Please design the brace that keeps a mast's rear post square to its runner. Each machine has two, so 80 a year.

Take the inner corner between post and runner as the datum. The post rises 2,260 mm from it and the runner goes back 635 mm. Both present a flat face 90 mm wide, and the brace lies in their common middle plane. From about 700 mm up, a cabinet frame passes 45 mm to one side of that plane, so stay within the 90 mm width.

When a row of baskets jams, the post tries to lean with 2.2 kN m, either way. The machine has a mass limit, so spare metal should go. The hall is damp.

A flat triangular plate does this in one piece and stays within the tubes' width. I cut it by laser from 4 mm S235, 615 mm along the runner and 610 mm up the post, which leaves 20 mm of runner behind it.

With that height, 2.2 kN m becomes 3.6 kN at the top. So little force allows three 120 mm holes, which take about 1.1 kg out of each plate. The narrowest upright cut through a hole still has 180 x 4 = 720 mm², so the mean stress is about 5 MPa. At least 58 mm of plate remains between any hole and an edge.

The tips are cut blunt, 12 mm high at the runner and 6 mm wide at the post, because a sharp point would burn away in welding.

The corner at the datum is cut off 10 mm each way, at 45 degrees. The weld between post and runner lies in that corner, and a bead with 3 mm legs would hold a sharp-cornered plate 1.5 mm off both tubes. The cut clears that bead by 5 mm.

Bare S235 would rust in the damp hall, so the plate is painted with the mast once it is welded in.

The part in CadQuery (millimetres):

```python
"""Gusset."""

import cadquery as cq

GUSSET_T, GUSSET_L, GUSSET_H, GUSSET_HOLE = 4, 615, 610, 120
GUSSET_HOLES = [(128, 118), (128, 298), (308, 118)]

toe, heel = 12, 10  # the heel clears the weld between post and runner
result = (
    cq.Workplane("XY")
    .polyline([(heel, 0), (GUSSET_L, 0), (GUSSET_L, toe), (toe / 2, GUSSET_H), (0, GUSSET_H), (0, heel)])
    .close()
    .pushPoints(GUSSET_HOLES)
    .circle(GUSSET_HOLE / 2)
    .extrude(GUSSET_T)
)
```
